A survey robot's 17 kg battery slides into its body like a drawer. This part is the drawer's front and closes the opening against rain. Ten are needed a year.

Heights are from the underside of the body's floor, widths from the middle.
- The pack's front is 205 wide and stands from 3 to 178 high. It has M6 threads at ±70, at heights 25 and 156, and two more for a pull handle at ±70, height 91.
- A foam frame surrounds the opening. Its outer edge is at ±116 and from −6 to 191.
- Four M6 standoffs at ±122, heights 30 and 165, end flush with the pack's front.
- The main fuse sits in a 62 mm pocket at the middle, height 138. It must be changed with the drawer shut; a rubber plug for a 56 mm hole is available.
- The tracks leave ±155 of width. Nothing may hang lower than −20.

The pack's front and the four standoffs lie in one plane, so a flat plate can bear on both. The pack backs the middle of the plate, so it needs no folded edges. I cut it by laser from 3 mm 5052 sheet, which resists rain and needs no tool for ten a year, and coat it.

The plate is 276 wide and runs from −8 to 195. It covers the foam on every side and stays well above the −20 limit. The corners are rounded to 6 mm.

Ten 6.6 mm holes take M6 screws: four at the standoffs, four into the pack and two for the handle. The handle's screws go through into the pack, so a pull on it moves the 17 kg directly and doesn't bend the sheet. The 56 mm hole over the fuse takes the rubber plug, and is smaller than the pocket behind it, so the pocket's rim stays covered.

The part in CadQuery (millimetres):

```python
"""Battery hatch."""

import cadquery as cq

SIDES = (-1, 1)
TUB_Y = 140
TUB_H = 197
TUB_T = 3
HATCH_SILL = 8
HATCH_T = 3
BATTERY_HATCH_ZS = (30, 165)
FLANGE_HOLE_Y = 122
BATTERY_SCREWS = [(y, z) for y in (-70, 70) for z in (22, 153)]
HANDLE_SCREWS = [(-70, 88), (70, 88)]
MAIN_FUSE_AT = (0, 135)
FUSE_HOLE_D = 56
CLEAR = {3: 3.4, 4: 4.5, 5: 5.5, 6: 6.6, 8: 9, 10: 11, 12: 13.5, 16: 17.5}


def shifted(points, by):
    """The points moved by (x, y)."""
    return [(by[0] + x, by[1] + y) for x, y in points]


BATTERY_HATCH_SCREWS = [(side * FLANGE_HOLE_Y, z) for z in BATTERY_HATCH_ZS for side in SIDES]


def make_battery_hatch():
    """It is screwed to the pack, as the front of a drawer."""
    return (
        cq.Workplane("XY", origin=(0, -HATCH_SILL, 0))
        .box(2 * (TUB_Y - 2), TUB_H - 2 + HATCH_SILL, HATCH_T, centered=(True, False, False))
        .edges("|Z")
        .fillet(2 * TUB_T)
        .faces(">Z")
        .workplane(origin=(0, 0, 0))
        .pushPoints(BATTERY_HATCH_SCREWS + shifted(BATTERY_SCREWS + HANDLE_SCREWS, (0, TUB_T)))
        .hole(CLEAR[6])
        .faces(">Z")
        .workplane(origin=(0, 0, 0))
        .pushPoints(shifted([MAIN_FUSE_AT], (0, TUB_T)))
        .hole(FUSE_HOLE_D)
    )


result = make_battery_hatch()
```
